The elbow of a kiosk's robot arm needs a part that joins its reducer's turning output to the next link. Datum: the output's face, with heights positive toward the link.

- Reducer output: 54 mm across, with twelve M3 threads 4.5 mm deep on a 40 mm circle. In its middle a 24 mm shaft, which spins fast, stands 1 mm proud.
- Reducer housing: fixed, 64 mm across, its end 1 mm below the datum.
- Next link: a socket bored to 80 mm, with its mouth at -3 mm and its floor at +8 mm. The floor is only a ledge round a 75 mm opening, so screw heads may stand in there. Six M4 countersunk screws come in radially at +3 mm.
- A rubber seal sits round this part from -5 to -3 mm and turns with it.
- An 8 mm tube with the arm's wires is glued in on the axis. Its end must stop at +7 mm, and the wires go on through.

Peak torque is 70 N m. The link must come off for repairs. Quantity: 200 a year.

Two fits decide this part: the link's socket outside and the reducer's output inside. Both are turned in one chucking, so the link runs true. The outside is 79.96 mm, 0.02 mm a side under the socket, and a 54.04 mm recess, 0.7 mm deep, centres on the output.

The floor is 8 mm thick, so M3 x 12 screws reach 4 mm into the output. At 70 N m each of the twelve carries 70 / (12 × 0.02) = 292 N, and each of the six radial M4 screws carries the same at twice the radius. 6061 takes these threads 9 mm deep.

A skirt runs down to -6 mm to carry the seal, and clears the fixed housing by 1 mm all round; at the housing's end the gap is 0.3 mm. A 26 mm relief clears the spinning shaft. The tube's seat is 8.1 mm, for glue, and ends on a 1 mm lip with a 7.4 mm chamfered opening that spares the wires.

CAD program (CadQuery, mm):

```python
"""Output flange 17. The brief's datum, the output's face, lies at z = 20 here."""

import cadquery as cq

PITCH = {3: 0.5, 4: 0.7, 5: 0.8, 6: 1.0, 8: 1.25, 10: 1.5}
CLEARANCE = {3: 3.4, 4: 4.5, 5: 5.5, 6: 6.6, 8: 9, 10: 11}
FIT = 0.02  # play a side of a pilot

# The reducer. z runs toward the output, from the seat of its flange.
od, body, outz, shaft = 84, 64, 20, 24
outd, opcd, on, om = 54, 40, 12, 3

barrel = od + 7
neck = barrel - 3
spigot = neck - 8
top = outz + 8  # flange's face
radial = outz + 3  # height of the neck screws

NECK_SCREWS = 6
TUBE_BORE = 7
TUBE_BREAK = 0.2
TUBE_SEAT = 8.1
LIP = 1
LIP_BORE = TUBE_BORE + 2 * TUBE_BREAK
LIP_BREAK = 0.4


def tapped(plane, thread, depth):
    """A blind tapped hole with the core drilled three pitches deeper."""
    core = cq.Workplane(plane).circle((thread - PITCH[thread]) / 2).extrude(-(depth + 3 * PITCH[thread]))
    return cq.Workplane(plane).circle(thread / 2).extrude(-depth).union(core)


def flange_underside():
    z, skirt, pilot, relief = outz, body / 2 + 1, outd / 2 + FIT, shaft / 2 + 1
    return [(skirt, z - 6), (skirt, z - 0.7), (pilot, z - 0.7), (pilot, z), (relief, z), (relief, z + 1.5), (TUBE_SEAT / 2, z + 1.5)]


def tube_lip(z):
    """The lip that an end of the cable tube bottoms on, chamfered at z for the wires."""
    r = LIP_BORE / 2
    return [(r, z - LIP), (r, z - LIP_BREAK), (r + LIP_BREAK, z)]


def flange_lines():
    r, low = spigot / 2 - FIT, outz - 6
    return [(r - 0.5, low), (r, low + 0.5), (r, top - 0.8), (r - 0.8, top)], [*flange_underside(), (TUBE_SEAT / 2, top - LIP), *tube_lip(top)]


outer, inner = flange_lines()

part = (
    cq.Workplane("XZ")
    .polyline(outer + inner[::-1])
    .close()
    .revolve(360, (0, 0, 0), (0, 1, 0))
    .copyWorkplane(cq.Workplane("XY", origin=(0, 0, top)))
    .polarArray(opcd / 2, 0, 360, on)
    .hole(CLEARANCE[om])
)

neck_screw = tapped(cq.Plane.named("YZ", origin=(spigot / 2, 0, radial)), 4, 9)
for k in range(NECK_SCREWS):
    part = part.cut(neck_screw.rotate((0, 0, 0), (0, 0, 1), 360 * (k + 0.5) / NECK_SCREWS))

result = part
```
